Wanted: the driving half of a toy loader's clutch; 200,000 a year, greased and closed in.

Datum: its axis, and the cover's floor as 0, measured toward the other half.
- It turns on a 2.3 mm steel spindle that slides but doesn't turn.
- A 10-tooth pinion drives it 4 to 1: module 0.6, shifted outward 0.4, 15.24 mm away, from 3.3 to 9.5. Beside that pinion, from 0.3 to 3.3, is a wheel whose tips pass 3.8 mm from your axis.
- The other half has a flange 11 mm across with six face teeth, 1 mm high, 3.2 to 5 mm from the axis, flanks 30°. The flange stands at 8.0 when open and 6.1 when closed, pressed on with 4 N. A clip on the spindle, 4.5 mm across, reaches 1.6 mm beyond it.
- A gear 26.4 mm across, 15.84 mm away, has its near face at 10.1. Nothing else keeps your gear from following the other half.
- Torque: up to 60 N mm, when the clutch slips.

Four to one from 10 teeth makes 40, and they fit the 15.24 mm. The teeth are 3.6 mm wide and start at 3.6, just clear of the wheel beside the pinion.

That wheel passes 3.8 mm from the axis, so the hub behind the teeth is a cone that narrows from 3.3 to 2.1 mm radius. It reaches back to the cover's floor, takes the 4 N there and lengthens the bearing to 4.2 mm.

Six face teeth stand on a floor at 5.0. With the flange at 8.0, 1.0 mm stays open between the tips. A recess 0.7 mm deep takes the clip when the clutch closes.

A ring 14.4 mm across surrounds the other half's flange and ends 0.3 mm from the neighbouring gear's face. It overlaps that gear, which keeps this one in place when the clutch opens.

Acetal suits sliding on steel and the rattle of a slipping clutch. The gate lies in the sunk web; its stub has to be nipped off below the ring, or it could touch the neighbour.

The model, in CadQuery:

```python
"""Clutch gear, on the y axis. The cover's floor lies at y = -3.4, and the other half toward -y."""

from math import acos, cos, degrees, pi, radians, sin, tan
import cadquery as cq


def polar(r, angle):
    return r * cos(radians(angle)), r * sin(radians(angle))


MODULE, BACKLASH = 0.6, 0.12
CLUTCH_T = 40
SPLIT_Y = -13.2
TUB_Y = -3.4
GAP = 0.3
STEP_Y = TUB_Y - GAP - 3
PLAY = 0.08
DOGS, DOG_H, DOG_GAP, DOG_MESH, DOG_FLANK, DOG_R = 6, 1, 1, 0.9, 30, (3.2, 5)  # the gap allows for play and creep in what opens the clutch
SPINDLE_D = 2.3
CLIP_D = 4.5
FLANGE_Y = (-12.6, -11.4)


def rect(u0, u1, v0, v1):
    return [(u0, v0), (u1, v0), (u1, v1), (u0, v1)]


def peg(d, y0, y1):
    """A cylinder on the y axis, from y0 up to y1."""
    return cq.Workplane("XZ", origin=(0, y1, 0)).circle(d / 2).extrude(y1 - y0)


def turned(profile):
    """Revolves (radius, height) points about y."""
    return cq.Workplane("XY").polyline(profile).close().revolve(360, (0, 0, 0), (0, 1, 0))


def teeth(count, y0, y1):
    """Involute teeth of 20 degrees, one of them on +x."""
    pitch = MODULE * count / 2
    base, root, tip = pitch * cos(radians(20)), pitch - 1.25 * MODULE, pitch + MODULE

    def involute(r):
        return tan(acos(base / r)) - acos(base / r)

    def half(r):
        return degrees((MODULE * pi / 2 - BACKLASH / 2) / (2 * pitch) + involute(pitch) - involute(max(r, base)))

    foot = max(base, root)
    middle = (foot + tip) / 2
    step = 360 / count
    outline = cq.Workplane("XZ", origin=(0, y1, 0)).moveTo(*polar(root, -half(foot)))
    for k in range(count):
        a = k * step
        outline = (
            outline.lineTo(*polar(foot, a - half(foot)))
            .threePointArc(polar(middle, a - half(middle)), polar(tip, a - half(tip)))
            .threePointArc(polar(tip, a), polar(tip, a + half(tip)))
            .threePointArc(polar(middle, a + half(middle)), polar(foot, a + half(foot)))
            .lineTo(*polar(root, a + half(foot)))
            .threePointArc(polar(root, a + step / 2), polar(root, a + step - half(foot)))
        )
    return outline.close().extrude(y1 - y0)


def dog(y, angle):
    """A face tooth with radial flanks. They ride over each other at 35 to 60 N mm, if the wheels are forced; the motor stalls at 28."""
    middle = [polar(r, angle + a) for r, a in zip(DOG_R + DOG_R[::-1], (-12, -12, 12, 12))]
    return (
        cq.Workplane("XZ", origin=(0, y, 0))
        .polyline(middle)
        .close()
        .offset2D((DOG_H - DOG_MESH / 2) * tan(radians(DOG_FLANK)), "intersection")
        .extrude(DOG_H, taper=DOG_FLANK)
    )


def make_clutch_gear():
    floor, back = FLANGE_Y[1] + 2 * DOG_H + DOG_GAP, STEP_Y - GAP
    draft = (floor - SPLIT_Y) * tan(radians(1))
    gear = teeth(CLUTCH_T, back - 3.6, back)
    gear = gear.cut(turned(rect(7.2, MODULE * CLUTCH_T / 2 - 2.4, back - 3.6, floor)))
    # this ring lies behind the neighbouring gear and keeps this one in place
    gear = gear.union(turned([(0, floor), (7.2, floor), (7.2 - draft, SPLIT_Y), (0, SPLIT_Y)]))
    gear = gear.cut(turned([(0, SPLIT_Y), (5.8, SPLIT_Y), (5.8 - draft, floor), (0, floor)]))
    for k in range(DOGS):
        gear = gear.union(dog(floor, (k + 0.5) * 360 / DOGS))
    gear = gear.union(turned([(0, back), (3.3, back), (2.2, back + 1.5), (2.1, TUB_Y - 0.05), (0, TUB_Y - 0.05)]))
    gear = gear.cut(peg(CLIP_D + 0.5, floor, floor + 0.7))
    return gear.cut(peg(SPINDLE_D + PLAY, SPLIT_Y, TUB_Y))


result = make_clutch_gear()
```
